This spiral spring drives a toy tank. It is wound from its inner end by a hub and held at its outer end by a fixed pillar.

Datum: the hub's axis, in mm.
- The hub is 9 across. A notch 1.6 wide, with its floor at x = 2.25, lies between y = 1.2 and 2.8. Beside it is a rounded nose of radius 1.2, centred at (3.3, 0).
- The pillar, 3.2 thick, stands at (-13.4, 13.5) when the spring is run down.
- A round case, 31.7 in bore and 10.2 deep, surrounds the coils. Its wall is open from y = 2.5 to 9, for the way out to the pillar.
- The tank needs at least 0.10 N m for four turns of the hub. A child's hand allows 0.20 at most.
- The ends must hook on without rivets.
- 100,000 a year.

The torque may only rise from 0.10 to 0.20 N m in four turns, so the spring must be long and soft. A ribbon 0.3 × 10 mm, about 1,350 mm long, gains 206,000 × 10 × 0.3³/12 × 2π/1,350 = 21.6 N mm a turn, and ends at 0.19 N m. Its stress there is 6 × 190/(10 × 0.3²) = 1,270 MPa, which calls for tempered spring steel.

Run down, it lies in 21.5 turns at 0.5 mm pitch, 30.6 mm across, inside the case. Four turns later the coils close on the hub, and that ends the winding.

The inner end bends round the hub's nose into a short tang in the notch. The outer end leaves as a straight tail of 13.5 mm through the gap in the case, and wraps 250 degrees round the pillar. The coiler forms both hooks and feeds the spring straight into its case.

The model, in CadQuery:

```python
"""Mainspring. Run down until the tank stops: tang, half coils, straight tail, and the eye for the pillar."""

import math

import cadquery as cq

PILLAR_D = 3.2
CORE_D = 9
RIBBON_T = 0.3
RIBBON_W = 10
COIL_PITCH = 0.5
HALF_COILS = 43
TANG_R, TANG_L, TAIL_L, EYE_ANGLE = 1.35, 0.9, 13.5, 250
COIL_R = [CORE_D / 2 + RIBBON_T / 2 + k * COIL_PITCH / 2 for k in range(HALF_COILS)]
EYE_R = PILLAR_D / 2 + RIBBON_T / 2


def polar(centre, r, angle):
    """Point at an angle in degrees on a circle."""
    a = math.radians(angle)
    return (centre[0] + r * math.cos(a), centre[1] + r * math.sin(a))


def arc(outline, centre, r, start, end):
    """Continue the outline round a centre, from one angle to another."""
    return outline.threePointArc(polar(centre, r, (start + end) / 2), polar(centre, r, end))


half_t = RIBBON_T / 2
bend = COIL_R[0] - TANG_R

# Centre, radius, start and end angle of each bend, from the tang outwards
bends = [((bend, 0), TANG_R, 90, 0)]
x = COIL_R[0]
for k, r in enumerate(COIL_R):
    side, start = (1, 0) if k % 2 == 0 else (-1, 180)
    bends.append(((x - side * r, 0), r, start, start - 180))
    x -= 2 * side * r

eye = (x + EYE_R, TAIL_L)
eye_end = 180 - EYE_ANGLE

# Outer side of the ribbon, from the tang to the eye
ribbon = (
    cq.Workplane("XY")
    .moveTo(bend - TANG_L, TANG_R + half_t)
    .lineTo(bend, TANG_R + half_t)
)
for centre, r, start, end in bends:
    ribbon = arc(ribbon, centre, r + half_t, start, end)
ribbon = ribbon.lineTo(x - half_t, TAIL_L)
ribbon = arc(ribbon, eye, EYE_R + half_t, 180, eye_end)

# Inner side, back to the tang
ribbon = ribbon.lineTo(*polar(eye, EYE_R - half_t, eye_end))
ribbon = arc(ribbon, eye, EYE_R - half_t, eye_end, 180)
ribbon = ribbon.lineTo(x + half_t, 0)
for centre, r, start, end in reversed(bends):
    ribbon = arc(ribbon, centre, r - half_t, end, start)
ribbon = ribbon.lineTo(bend - TANG_L, TANG_R - half_t).close()

result = ribbon.extrude(RIBBON_W)
```
